This piece carries a toy robot's head, about 28 g, and turns it ±15° in time with the steps. The datum is the upright turning axis, where it crosses the top face of the chest.

- Chest: a 1.2 mm top wall with a 16.25 mm bore, closing round the piece in front and back halves.
- Head: also two halves. Its underside lies 0.4 mm above the datum, with an opening 14.3 wide and 10.2 deep. A 6.8 mm boss comes from behind to the middle plane, 4.6 up.
- Drive: an upright blade 9.8 wide on the same axis, its top 6.1 below the datum. It reaches from 1.25 behind the axis to 5 in front of it, where its draft leaves it 9.6 wide. It swings ±15°.
- Stops: two faces 4.8 either side of the middle, 4.6 below the datum, starting 9.5 behind the axis. They must catch a wrenched head at 17°.

Four 0.8 mm leads pass through and must be laid in, not threaded. It runs dry, indoors. 100,000 a year.

The piece turns dry in a plastic bore, so it is acetal. It is injection moulded, parted through its axis and drawn fore and aft.

One channel, 9.8 mm wide at its floor and open to the front, does two jobs. The leads are laid into it, and its lower end forks over the 9.8 mm blade. The play is 0.05 mm at the blade's back edges and 0.08 mm at the axis, and the drafts of both parts widen it to 0.35 mm at the blade's front edges. A floor 10 mm wide would leave 0.3 mm at the axis and 0.55 mm in front; the head would trail the blade by about 4° and swing only 11° each way. The narrower channel halves the lag, and the head swings 13°, not 15°. The last 2° are lost to the drafts and to the play that lets the fork slip on. The brief's 15° is missed by that much, and the lead engineer must say whether 13° will do.

The journal is 16 mm in the 16.25 mm bore. A 20 mm flange runs 0.3 mm under the chest's wall, so the head cannot be pulled out. Above the wall the section becomes an oblong key, 14 x 10 mm, which turns the head without a screw of its own. The head's boss passes through a 7.05 mm hole in the channel's back, so the head cannot lift off.

Behind, a tab about 5 mm square where it leaves the journal tapers by 17° a side. At 17° of turn its flank therefore lies flat on the stop instead of striking with an edge. A core from the channel keeps the tab from being a solid lump.

CAD program (CadQuery, mm):

```python
"""Neck. An open channel: the leads lie in it, and its lower end forks over the drive's blade. The tab behind meets the stops if the head is wrenched.
X runs across, Y up and Z to the front. The brief's datum lies at Y = 247.6, on the axis X = Z = 0."""

import math
import cadquery as cq

WALL = 1.2
DRAFT = 1.0
BOSS_DRAFT = 0.6
WELL_BOSS_D = 6.8
PEG_D = 2.5
SWING = 15
HEAD_Z = 248
HEAD_SCREWS = (0, 292.5), (0, 252.2)
NECK_D, NECK_FLANGE_D, NECK_SLOT, NECK_KEY, NECK_LOW, NECK_TOP = 16, 20, 9.8, (14, 10), 238, 259.5  # the slot is as wide at its floor as the blade; its draft gives the play
NECK_STOP, NECK_TAB_Z, NECK_TAB_W, NECK_TAB_REACH = SWING + 2, 243, 6, (6.5, 13)
NECK_SEAT_Z = 247.6


def prism(width, y0, y1, z0, z1, draft=DRAFT):
    """A block drawn from z0 to z1. It has its size at z0, and narrows upward by draft."""
    lean = (z1 - z0) * math.tan(math.radians(draft))
    return (
        cq.Workplane("XY", origin=(0, (y0 + y1) / 2, z0))
        .rect(width, y1 - y0)
        .workplane(offset=z1 - z0)
        .rect(width - 2 * lean, y1 - y0 - 2 * lean)
        .loft(ruled=True)
    )


wide, deep = NECK_KEY
r, flange, seat = NECK_D / 2, NECK_FLANGE_D / 2, NECK_SEAT_Z - WALL - 0.3

neck = (
    cq.Workplane("XY")
    .polyline([
        (0, NECK_LOW - 0.7),
        (r - 0.5, NECK_LOW),
        (r, NECK_LOW + 0.5),
        (r, seat - 1.6),
        (flange, seat - 1.4),
        (flange, seat),
        (r, seat + 0.2),
        (r, HEAD_Z - 0.3),
        (NECK_SLOT / 2, HEAD_Z - 0.05),
        (0, HEAD_Z + 0.4),
    ])
    .close()
    .revolve(360, (0, 0, 0), (0, 1, 0))
)
for way in (1, -1):
    neck = neck.union(prism(wide, NECK_SEAT_Z + 0.05, NECK_TOP, 0, way * deep / 2, draft=way * DRAFT))
neck = neck.union(
    prism(NECK_TAB_W, NECK_TAB_Z - NECK_TAB_W / 2, NECK_TAB_Z + NECK_TAB_W / 2, -NECK_TAB_REACH[0], -NECK_TAB_REACH[1], draft=-NECK_STOP)
)

slot = prism(NECK_SLOT, NECK_LOW - 2, NECK_TOP + 2, -3.6, 15, draft=-BOSS_DRAFT)
boss_hole = cq.Workplane("XY", origin=(*HEAD_SCREWS[1], -12)).circle((WELL_BOSS_D + 0.25) / 2).extrude(24)
peg_hole = cq.Workplane(
    obj=cq.Solid.makeCone(PEG_D / 2, PEG_D / 2 + 9 * math.tan(math.radians(DRAFT)), 9, cq.Vector(0, NECK_TAB_Z, -9), cq.Vector(0, 0, 1))
)

result = neck.cut(slot).cut(boss_hole).cut(peg_hole)
```
